- Shaft end for the undriven side of a flail rotor that turns at 2,965 rpm.
- Datum: the end of the rotor tube, counting outward along its axis.
- Rotor tube: weldable steel, 90 mm outside, 80 mm bore. The shaft end is fixed in it for good.
- Side plate: from 6 to 11 mm, with a slot 54 mm wide round the shaft.
- Bearing: inner ring from 13 to 62 mm, bore 40 mm, held by set screws. A closed cap begins at 67.5 mm.
- The other end locates the rotor. Here the rotor needs 3 mm of freedom toward the bearing, for the tolerance of the welded housing.
- Load: 1.9 kN turning with the shaft if a blade is lost, acting at about 37 mm.
- The bearing seat must run true to the finished rotor.
- 300 a year.

Running true decides how this is made. Welding always pulls a shaft end a little, so I turn it from S355 bar with a 60 degree centre in its end, weld it in, and only then grind the journal between the rotor's centres to 39.99 mm.

The plug is 79.7 mm in diameter and goes 40 mm into the tube, far enough to hold it straight while it is tacked. A 2 mm chamfer at the tube's mouth makes room for the weld.

The neck is 50 mm, which passes the slot with 2 mm on each side. It ends at 10 mm, so the bearing's ring, starting at 13 mm, leaves the 3 mm of freedom. The journal stops at 62 mm, level with the ring and 5.5 mm short of the cap.

Strength isn't the issue: 1.9 kN x 27 mm on a 40 mm journal makes about 8 MPa. The bearing's bore sets the diameter.

The model, in FreeCAD:

```python
"""Plain stub."""

import math
import FreeCAD as App
import Part
from FreeCAD import Vector

UNIT_RING_FROM = 2
UNIT_RING_TO = 51
SIDE_IN, SIDE_T = 510, 5
SIDE_OUT = SIDE_IN + SIDE_T
ROTOR_TUBE_D = 90
ROTOR_TUBE_WALL = 5
ROTOR_HALF = 504
STUB_PLUG = 40
STUB_NECK_D = 50
ROTOR_JOURNAL = 39.99  # ground after welding
ROTOR_FLOAT = 3  # at the plain end, for the head's welded width; at the drive end the pulley clamps the bearing's ring against the shoulder
CENTRE_D = 4
CENTRE_MOUTH = 8.5
CENTRE_DEPTH = 9


def half_section(corners):
    """The half section of a turned piece through (radius, z) or (radius, z, chamfer)."""
    points, cut = [Vector(c[0], 0, c[1]) for c in corners], []
    for k, corner in enumerate(corners):
        near = (points[k - 1], points[(k + 1) % len(points)])
        cut += [points[k] + (q - points[k]).normalize() * corner[2] for q in near] if len(corner) > 2 else [points[k]]
    return Part.Face(Part.makePolygon(cut + cut[:1]))


DRIVE_SHOULDER = SIDE_OUT + UNIT_RING_FROM - ROTOR_HALF
PLAIN_SHOULDER, PLAIN_END = DRIVE_SHOULDER - ROTOR_FLOAT, SIDE_OUT + UNIT_RING_TO - ROTOR_HALF


def stub_root(shoulder, stock):
    """The plug that is welded into the rotor tube and the neck behind the bearing; z counts from the tube's end."""
    plug = ROTOR_TUBE_D / 2 - ROTOR_TUBE_WALL - 0.15
    return [(0, -STUB_PLUG), (plug, -STUB_PLUG, 1), (plug, 0, 2), (STUB_NECK_D / 2, 0), (STUB_NECK_D / 2, shoulder), (ROTOR_JOURNAL / 2 + stock, shoulder)]


def centre_cone(mouth, z):
    """A 60 degree centre that enters at z."""
    depth = mouth / 2 / math.tan(math.radians(30))
    return Part.makeCone(0, mouth / 2, depth, Vector(0, 0, z - depth))


stock = 0

r, floor = CENTRE_D / 2, PLAIN_END - CENTRE_DEPTH
profile = half_section([*stub_root(PLAIN_SHOULDER, stock), (ROTOR_JOURNAL / 2 + stock, PLAIN_END, 1 + stock), (r, PLAIN_END), (r, floor + 0.6 * r), (0, floor)])
part = profile.revolve(Vector(0, 0, 0), Vector(0, 0, 1), 360)
part = part.cut(centre_cone(CENTRE_MOUTH, PLAIN_END))

result = part
Part.show(result)
```
